Grease has to stay in, and dust out, at the closed end of a cart's wheel bearing. The bearing sits in an iron box; its face is the datum.

- The box's bore is 140 mm. The bearing's outer ring, 124 mm inside, lies 8 mm deep in it and must be kept from moving out, with a few tenths of a millimetre of play.
- The shaft's end, 80 mm across, is level with the face and turns. A circlip on it reaches a radius of 47 mm.
- Four M8 threads on a 158 mm circle.
- A wall stands 18 mm in front of the face, with an opening of at least 80 mm on the shaft's line. Grease is pumped in through that opening, by an M6 nipple.
- Side thrust on the bearing: up to 7.2 kN.
- 360 a year.

With 18 mm to the wall, the cover must be flat outside. It is a disc of 180 mm, 8 mm thick, with countersunk screws, which leaves 10 mm free.

A spigot of 139.9 mm centres it in the bore. It is 7.7 mm long against the ring's 8 mm, so the bearing has 0.3 mm of play and isn't clamped. The spigot is hollow, 126 mm inside, so it touches only the outer ring and clears the circlip. The middle is recessed 2 mm more to stay off the turning shaft, and 6 mm of metal remains there.

The thrust shares out to 1.8 kN a screw, which is light for M8. The M6 nipple goes in the centre, where the wall's opening lets a grease gun in.

S235 bar is sliced and turned, with no pattern or die to pay for. The holes are drilled in a jig.

The model, in CadQuery:

```python
"""Blind cover."""

import cadquery as cq

CLEAR = {3: 3.4, 4: 4.5, 5: 5.5, 6: 6.6, 8: 9, 10: 11, 12: 13.5, 20: 22}  # ISO 273 clearance holes
BEARING_D = 140
LEAD = 1  # lead-in chamfers
COVER_D = 180
COVER_T = 8
COVER_PCD = 158
COVER_SCREWS = 4
COVER_CSK = 18
SPIGOT_L, SPIGOT_PLAY, SPIGOT_BORE, COVER_RECESS = 7.7, 0.1, 126, 2


def step_up(diameter, z, way):
    """The chamfered start of a shaft's step at z; the step runs on toward way."""
    return [(diameter / 2 - LEAD, z), (diameter / 2, z + way * LEAD)]


COVER_SPIGOT = [*step_up(BEARING_D - SPIGOT_PLAY, -SPIGOT_L, 1), ((BEARING_D - SPIGOT_PLAY) / 2, 0), (COVER_D / 2, 0)]
COVER_INSIDE = [(SPIGOT_BORE / 2, COVER_RECESS), (SPIGOT_BORE / 2, -SPIGOT_L)]
middle = [(0, COVER_T), (0, COVER_RECESS)]

result = (
    cq.Workplane("XZ")
    .polyline(COVER_INSIDE + COVER_SPIGOT + step_up(COVER_D, COVER_T, -1)[::-1] + middle)
    .close()
    .revolve(360, (0, 0, 0), (0, 1, 0))
    .faces(">Z")
    .workplane(origin=(0, 0, COVER_T))
    .polarArray(COVER_PCD / 2, 45, 360, COVER_SCREWS)
    .cskHole(CLEAR[8], COVER_CSK, 90)
    .faces(">Z")
    .workplane(origin=(0, 0, COVER_T))
    .hole(6)  # M6 grease nipple
)
```
